Two bars between a spin dryer's rotor discs form the cradle on which a batch of wafers lies while it is spun. Datum: the rotor's axis and the middle of its length.

- 25 wafers, 200 in diameter and 0.725 thick, stand at a pitch of 6.35, centred on the rotor and on its axis.
- The discs are 12 thick, with inner faces 222 apart. Each bar sits in bores of 12, centred 108.5 from the axis, 25° either side of straight down when loading.
- Wafers are lowered in from above by jaws and must find their places when up to 1.5 off along the axis.
- When the jaws let go, nothing else holds the wafers upright until a retainer closes.
- Touch them as near the edge as that allows, and not with bare metal.
- 1,000 rpm; pure water and nitrogen at 60 °C.
- 24 a year.

The wafers' rims lie 100 from the axis and the bar's centre 108.5, so the floor of each groove is 17 in diameter. The bar is turned from 316L, welded into the discs, and then coated with fluoropolymer so that no metal touches silicon.

Each of the 25 grooves has two parts. The mouth narrows from 3.8 to 0.85 and catches a wafer that comes down 1.5 off. Below it a straight slot, 3 deep, keeps the wafer upright on its own. At 0.85 it leaves 0.125 for the coating and for play. The price is that a wafer's faces can be touched up to 3 in from the edge.

At speed the bar mostly carries itself: 0.87 kg x 0.1085 m x 105² = 1.04 kN. With ends free to tilt, the 17 core sees 1,040 x 222/8 = 29 N m, or 60 MPa. If the discs hold the ends rigid, the 12 spigots see 19 N m, or 115 MPa. Both are acceptable in 316L.

The spigots are as long as the discs are thick.

CAD program (FreeCAD, mm):

```python
"""Rotor bar, drawn along x about its own axis, which lies 108.5 from the rotor's; x = 0 is the middle of the rotor's length."""

import FreeCAD as App
import Part
from FreeCAD import Vector

LEAD_IN = 0.5


class Grooves:
    """A wafer bar's diameter, that of its grooves' root and of the neck where their flanks begin, and their width at the floor and at the mouth."""

    def __init__(self, d, root, neck, floor, mouth):
        self.d = d
        self.root = root
        self.neck = neck
        self.floor = floor
        self.mouth = mouth


def row(middle, pitch, count):
    return [middle + pitch * (k - (count - 1) / 2) for k in range(count)]


WAFERS = 25
PITCH = 6.35
ROTOR_GROOVES = Grooves(26, 17, 23, 0.85, 3.8)  # the core bears the bar's own pull at speed; the slots have room for the coating
BAR_SPIGOT = 11.96
DISC_GAP = 222
DISC_T = 12


def turned(profile, axis=Vector(0, 0, 1)):
    """Revolves (radius, height) about z, or (x, radius) about x."""
    points = [Vector(x, 0, z) for x, z in profile]
    half = Part.Face(Part.makePolygon(points + points[:1]))
    return half.revolve(Vector(0, 0, 0), axis, 360)


shape = ROTOR_GROOVES
between = DISC_GAP
end = DISC_T

r, a, b = shape.d / 2, between / 2, between / 2 + end
flank = [(shape.floor / 2, shape.root / 2), (shape.floor / 2, shape.neck / 2), (shape.mouth / 2, r)]
grooves = [(x + s * wide, high) for x in row(0, PITCH, WAFERS) for s in (-1, 1) for wide, high in flank[::s]]
spigot = [(a, r), (a, BAR_SPIGOT / 2), (b - LEAD_IN, BAR_SPIGOT / 2), (b, BAR_SPIGOT / 2 - LEAD_IN), (b, 0)]
bar = turned([*[(-x, y) for x, y in spigot[::-1]], *grooves, *spigot], Vector(1, 0, 0))

result = bar
Part.show(result)
```
